A hand drill is fed by leaning on it, and this part lies between the user's chest and the end of the drill's stem. Datum: the stem's shoulder, square to the drill's axis.

- The shoulder is 23 mm in diameter. From it rises a 15.96 mm spigot, 16 mm long, with a 1 mm fillet at its root.
- A 3 × 24 mm spring pin crosses the spigot 8 mm above the shoulder, at 45° to the crank shaft, turned anticlockwise from it as seen from the chest.
- The chest is widest along the crank shaft's direction.
- Load: 500 N, up to 25 mm off centre. It must go into the shoulder, not the pin or the spigot's end.
- Nothing may stand more than 60 mm above the shoulder.
- Damp sheds, worn work clothes.
- 1,000 a year, at a low price, from a works without press or forging dies.

Spread over a 101 × 60 mm oval, 500 N presses on the chest with about 0.1 MPa. The oval is bowed to a 210 mm radius along its length to follow the body, and its rim is rounded by 1.8 mm.

Grey iron in sand suits the price and needs only a pattern. The plate is cast on edge, so each face slopes 2° and the thickness falls from 6 mm in the middle to about 4 mm at the long sides. Enamel keeps the damp off.

The hub tapers from 26 to 30 mm and meets the plate in a 3 mm fillet. Its hole is 17.5 mm deep, so the spigot's end stays clear and the hub's face sits on the shoulder. A 1.2 mm chamfer at the mouth clears the spigot's fillet. The ring left in contact is about 150 mm², which gives 3.3 MPa under a centred push. At 25 mm off centre the push falls outside the shoulder's 11.5 mm radius, so the plate bears on the shoulder's edge and tries to tip, with 500 × (25 − 11.5) = 6,750 N·mm. The spigot's sides and the pin hold it down. If the pin did so alone, 11.5 mm from that edge, it would carry about 590 N, a tenth of the 6.3 kN that a heavy-duty pin of this size bears in double shear. The pin keeps the plate on and stops it turning.

The part in FreeCAD (millimetres):

```python
"""Breast plate."""

from math import cos, radians, sin, tan
import FreeCAD as App
import Part
from FreeCAD import Vector

PIN_D = 3
PIN_ANGLE = 45
POINT = tan(radians(31))
DRAFT = 2
SPIGOT_D = 16
PLATE_PIN_Z = 8
PLATE_L, PLATE_W, PLATE_FULL = 101, 60, 0.68  # an oval, fuller than an ellipse
PLATE_T, PLATE_EDGE, PLATE_Z, PLATE_BOW_R, PLATE_CROWN_R = 6, 1.8, 22.5, 210, 50
HUB_D, HUB_FOOT_D, HUB_EDGE, HUB_BLEND = 26, 30, 1.5, 3
HUB_HOLE_L, HUB_MOUTH = 17.5, 1.2


def drilled(d, depth):
    """A blind hole with its drill point, from z = 0 upward."""
    point = Part.makeCone(d / 2, 0, d / 2 * POINT, Vector(0, 0, depth))
    return Part.makeCylinder(d / 2, depth).fuse(point)


def across(tool, z, angle=PIN_ANGLE):
    """Place a tool that lies along X across a shaft's axis."""
    return tool.rotated(Vector(0, 0, 0), Vector(0, 0, 1), angle).translated(Vector(0, 0, z))


def make_oval():
    """The outline of the plate, as one smooth closed curve."""
    a, b = PLATE_L / 2, PLATE_W / 2
    fa, fb = PLATE_FULL * a, PLATE_FULL * b
    points = [
        (-a, 0),
        (-a, -fb),
        (-fa, -b),
        (fa, -b),
        (a, -fb),
        (a, fb),
        (fa, b),
        (-fa, b),
        (-a, fb),
        (-a, 0),
    ]
    outline = Part.BSplineCurve()
    outline.buildFromPolesMultsKnots(
        [Vector(x, y, 0) for x, y in points], [4, 2, 2, 2, 4], [0, 1, 2, 3, 4], False, 3
    )
    return Part.Face(Part.Wire([outline.toShape()]))


def make_plate_casting():
    """The oval is bowed to the chest, and thins toward its long edges to leave the sand."""
    mid = PLATE_T / 2
    slope = radians(DRAFT)
    thin = mid - PLATE_W * tan(slope)

    # the crown arc runs from -y to y, tangent to both slopes
    y = PLATE_CROWN_R * sin(slope)
    z = mid - y * tan(slope)
    crown = mid - PLATE_CROWN_R * (1 / cos(slope) - 1)

    def at(y, z):
        return Vector(0, y, PLATE_Z + z)

    lens = Part.Wire(
        [
            Part.makeLine(at(-PLATE_W, -thin), at(-y, -z)),
            Part.Arc(at(-y, -z), at(0, -crown), at(y, -z)).toShape(),
            Part.makeLine(at(y, -z), at(PLATE_W, -thin)),
            Part.makeLine(at(PLATE_W, -thin), at(PLATE_W, thin)),
            Part.makeLine(at(PLATE_W, thin), at(y, z)),
            Part.Arc(at(y, z), at(0, crown), at(-y, z)).toShape(),
            Part.makeLine(at(-y, z), at(-PLATE_W, thin)),
            Part.makeLine(at(-PLATE_W, thin), at(-PLATE_W, -thin)),
        ]
    )
    centre, axis = at(0, PLATE_BOW_R), Vector(0, 1, 0)
    casting = Part.Face(lens).rotated(centre, axis, -30).revolve(centre, axis, 60)
    oval = make_oval().extrude(Vector(0, 0, 2 * PLATE_Z))
    casting = casting.common(oval)
    # only the rim has free-form edges
    rim = [e for e in casting.Edges if isinstance(e.Curve, Part.BSplineCurve)]
    casting = casting.makeFillet(PLATE_EDGE, rim)

    hub = Part.makeCone(HUB_D / 2, HUB_FOOT_D / 2, PLATE_Z)
    reach = 0.6 * HUB_FOOT_D
    around = App.BoundBox(-reach, -reach, PLATE_Z / 2, reach, reach, PLATE_Z)
    casting = casting.fuse(hub)
    joint = [e for e in casting.Edges if around.isInside(e.BoundBox)]
    casting = casting.makeFillet(HUB_BLEND, joint)
    lowest = min(casting.Edges, key=lambda e: e.BoundBox.ZMax)
    return casting.makeFillet(HUB_EDGE, [lowest])


plate = make_plate_casting().cut(drilled(SPIGOT_D, HUB_HOLE_L))
mouth = min((e for e in plate.Edges if e.BoundBox.ZMax < 0.01), key=lambda e: e.Length)
plate = plate.makeChamfer(HUB_MOUTH, [mouth])
pin = Part.makeCylinder(PIN_D / 2, HUB_FOOT_D, Vector(-HUB_FOOT_D / 2, 0, 0), Vector(1, 0, 0))
plate = plate.cut(across(pin, PLATE_PIN_Z))

result = plate
Part.show(result)
```
